The roller deck of our stack car stands on six uprights and has to come off the chassis in one piece. Each upright needs a shoe at its lower end: 72 a year.

Take the chassis sill's centreline as datum. On the sill lies a pad 260 mm long, reaching 90 mm inward and 60 mm outward from that line. It has two M12 threads on the line, 100 mm either side of the upright's middle, 15 deep. The upright is a tube, 60 across the sill and 120 along it, centred 58 mm inward of the line and welded on. It brings down up to 6 kN. When the car brakes, it adds 1 kN across the sill, 330 mm above the shoe. Bolts are M12 x 25, and a socket must reach them.

The upright stands 58 mm inward of the bolts, so the shoe is really an offset flange. A flat S235 plate, 156 x 260 mm, covers both; the weight bears on the pad's inner part, under the tube. A plate of the pad's own size, 150 x 260 mm, would end only 2 mm beyond the tube's inner side, and a fillet weld with a 3 mm throat needs over 4 mm there. So the plate reaches 6 mm past the pad's inner edge, which gives the weld 8 mm.

Braking tips the upright with 1 kN x 330 mm = 330 N m. About the pad's outer edge, 60 mm from the bolts, that pulls 5.5 kN on the pair, ignoring the weight. Between tube and bolt line the plate carries the whole 330 N m: 53 MPa over its 260 mm at 12 mm thickness, or 115 MPa if only the tube's 120 mm bears it, against a yield of 235 MPa. The same thickness leaves 13 mm of each bolt in the 15 mm thread.

The two 13.5 mm holes sit 200 mm apart on the bolt line, 18 mm off the middle of the plate. Lengthwise they are 40 mm beyond the tube's sides, so a socket clears the weld. Outline and holes are laser-cut in one go; nothing needs machining afterwards.

The part in CadQuery (millimetres):

```python
"""Upright shoe. The origin is on its underside, over the pad's middle, 15 inward of the sill's centreline; x points outward, z up."""

import cadquery as cq

SIDES = (-1, 1)
CLEAR = {3: 3.4, 4: 4.5, 5: 5.5, 6: 6.6, 8: 9, 10: 11, 12: 13.5, 14: 15.5, 16: 17.5, 20: 22}
SILL_DX = 930
SHOE = (150, 260, 12)  # the pad's outline, and the plate's thickness
WELD_ROOM = 6  # how far the plate passes the pad's inner edge, for the weld on the tube's inner side
SHOE_DX = 915
SHOE_BOLTS = 200

result = (
    cq.Workplane("XY", origin=(-WELD_ROOM / 2, 0, 0))
    .box(SHOE[0] + WELD_ROOM, SHOE[1], SHOE[2], centered=(True, True, False))
    .edges("|Z")
    .fillet(6)
    .faces(">Z")
    .workplane(origin=(0, 0, 0))
    .pushPoints([(SILL_DX - SHOE_DX, j * SHOE_BOLTS / 2) for j in SIDES])
    .hole(CLEAR[12])
)
```
